A gripper is screwed to this flange with four M5 screws on 43 × 31 mm, two of them on a diagonal with 8 mm centring sleeves, and can load it with 1,500 N along the axis and 30.8 Nm of tilt in any direction. It is held under a 72 × 74 mm aluminium block that has M4 threads at x = ±11.5, y = ±27 mm from the swivel axis and 4 mm dowels at x = 0, y = −27 and 25.5; a 46 × 22 mm circuit board hangs from the block, its wires reach 11.5 mm down, and a wire bundle comes down at y = −13.5. Wires also lie in two open trenches in the block's underside, 7 mm wide and 58.5 mm long in y, centred at x = ±26 mm. The board must stay dry to IP67, the height may reach 20 mm, and 600 flanges are needed a year.

The flange is a lid and a load path at once. A 52 × 23 mm cavity with a side bay for the bundle takes the board and wires. It is 12.5 mm deep, and the 3.5 mm floor brings the height to 16 mm.

The gripper bears on a 56 × 44 mm boss, which leaves 2.5 mm of wall outside the 8 mm sleeve seats. Above it a 5 mm plate of 67 × 65 mm reaches out to the M4 screws, countersunk from below. In the worst tilt one screw carries 375 + 730 = 1,105 N, 5 mm from the boss. Over 19 mm of width that bends the plate to 70 MPa, low for 6061-T6.

A groove 2.5 mm wide and 1.2 mm deep holds a rubber seal. It passes outside the block's two trenches but inside the screws and dowels, so their holes need no sealing, and the plate still clamps on metal. Both sides are milled from flat bar.

The part in CadQuery (millimetres):

```python
"""Output flange."""

import math
import cadquery as cq

SIDES = (-1, 1)
EDGE = 0.4


def four(x, y):
    return [(i * x, j * y) for i in SIDES for j in SIDES]


DOWEL_D = 4
DOWEL_SLIP = DOWEL_D + 0.03
GASKET_ROOM = 1.2
PLATE_EDGE = 0.3
OUTLET_PITCH = 11.5
WIRE_SLOT_Y = -13.5
WIRE_SLOT_W = 5
M4_CLEAR = 4.5
M4_HEAD = 9
FLANGE_H, FLANGE_PLATE, FLANGE_BOSS, FLANGE_R = 16, (67, 65, 5), (56, 44), 5
FLANGE_SCREWS = four(OUTLET_PITCH, 27)
FLANGE_DOWELS = [(0, -27), (0, 25.5)]
GASKET_SPAN = (62, 61)
GASKET_NOTCH = (38, 11)
GASKET_R = 2.5
GASKET_GROOVE = 2.5
TOOL_HOLES, TOOL_HOLE, TOOL_SEAT = four(21.5, 15.5), (4.2, 12, 5, 10), (8, 2.5)  # four M5, two with 8 H7 seats for centring sleeves
CAVITY, CAVITY_BAY, CAVITY_Z = (52, 23, 4), (12, 12, 4), 3.5


def rounded_block(length, width, radius, height, z=0):
    """A block with rounded upright edges that stands on z."""
    return (
        cq.Workplane("XY", origin=(0, 0, z))
        .rect(length, width)
        .extrude(height)
        .edges("|Z")
        .fillet(radius)
    )


def turned(outline):
    """The solid of an outline that runs from one end of the axis to the other."""
    return (
        cq.Workplane("XZ")
        .polyline([(0, outline[0][1]), *outline, (0, outline[-1][1])])
        .close()
        .revolve(360, (0, 0), (0, 1))
    )


def drilled(d, depth, tap, tap_depth, point=118):
    """A drilled hole with its point and its thread; it starts outside the face."""
    # depth: of the full diameter
    tip = depth + d / 2 / math.tan(math.radians(point / 2))
    return turned([(tap / 2, -1), (tap / 2, tap_depth), (d / 2, tap_depth), (d / 2, depth), (1e-9, tip)][:-1] + [(0, tip)]) if False else (
        cq.Workplane("XZ")
        .polyline([(0, -1), (tap / 2, -1), (tap / 2, tap_depth), (d / 2, tap_depth), (d / 2, depth), (0, tip)])
        .close()
        .revolve(360, (0, 0), (0, 1))
    )


def seat(d, depth, edge=EDGE):
    """A flat-bottomed bore with its lead-in."""
    return turned([(d / 2 + edge, 0), (d / 2, edge), (d / 2, depth)])


def at(tool, spots):
    return cq.Workplane("XY").pushPoints(spots).eachpoint(lambda loc: tool.val().moved(loc))


TOOL_SEATS = [(x, y) for x, y in TOOL_HOLES if x * y > 0]
CAVITY_BAY_AT = (0, WIRE_SLOT_Y - WIRE_SLOT_W / 2 + CAVITY_BAY[1] / 2)


def gasket_line(z):
    """The middle line of the flange's gasket."""
    x, y = GASKET_SPAN[0] / 2, GASKET_SPAN[1] / 2
    notch_x, notch_y = GASKET_NOTCH[0] / 2, y - GASKET_NOTCH[1]
    points = [
        (-x, -y), (-notch_x, -y), (-notch_x, -notch_y), (notch_x, -notch_y), (notch_x, -y), (x, -y),
        (x, y), (notch_x, y), (notch_x, notch_y), (-notch_x, notch_y), (-notch_x, y), (-x, y),
    ]
    line = cq.Wire.makePolygon([cq.Vector(px, py, z) for px, py in points], close=True)
    return line.fillet2D(GASKET_R, line.Vertices())


length, width, plate = FLANGE_PLATE
flange = (
    rounded_block(*FLANGE_BOSS, FLANGE_R, FLANGE_H)
    .faces("<Z")
    .edges()
    .chamfer(PLATE_EDGE)
    .union(rounded_block(length, width, FLANGE_R, plate, FLANGE_H - plate))
)

line = gasket_line(FLANGE_H)
groove = (
    cq.Workplane("XY", origin=(0, 0, FLANGE_H))
    .newObject([*line.offset2D(GASKET_GROOVE / 2), *line.offset2D(-GASKET_GROOVE / 2)])
    .toPending()
    .extrude(-GASKET_ROOM)
)
cavity = rounded_block(*CAVITY, FLANGE_H, CAVITY_Z).union(
    rounded_block(*CAVITY_BAY, FLANGE_H, CAVITY_Z).translate((*CAVITY_BAY_AT, 0))
)
flange = flange.cut(groove).cut(cavity)

underside = cq.Plane(origin=(0, 0, FLANGE_H - plate), xDir=(1, 0, 0), normal=(0, 0, -1))
flange = (
    flange.copyWorkplane(cq.Workplane(underside))
    .pushPoints(FLANGE_SCREWS)
    .cskHole(M4_CLEAR, M4_HEAD, 90)
    .copyWorkplane(cq.Workplane("XY", origin=(0, 0, FLANGE_H)))
    .pushPoints(FLANGE_DOWELS)
    .hole(DOWEL_SLIP, plate)
)
flange = flange.cut(at(drilled(*TOOL_HOLE), TOOL_HOLES)).cut(at(seat(*TOOL_SEAT), TOOL_SEATS))

result = flange
```
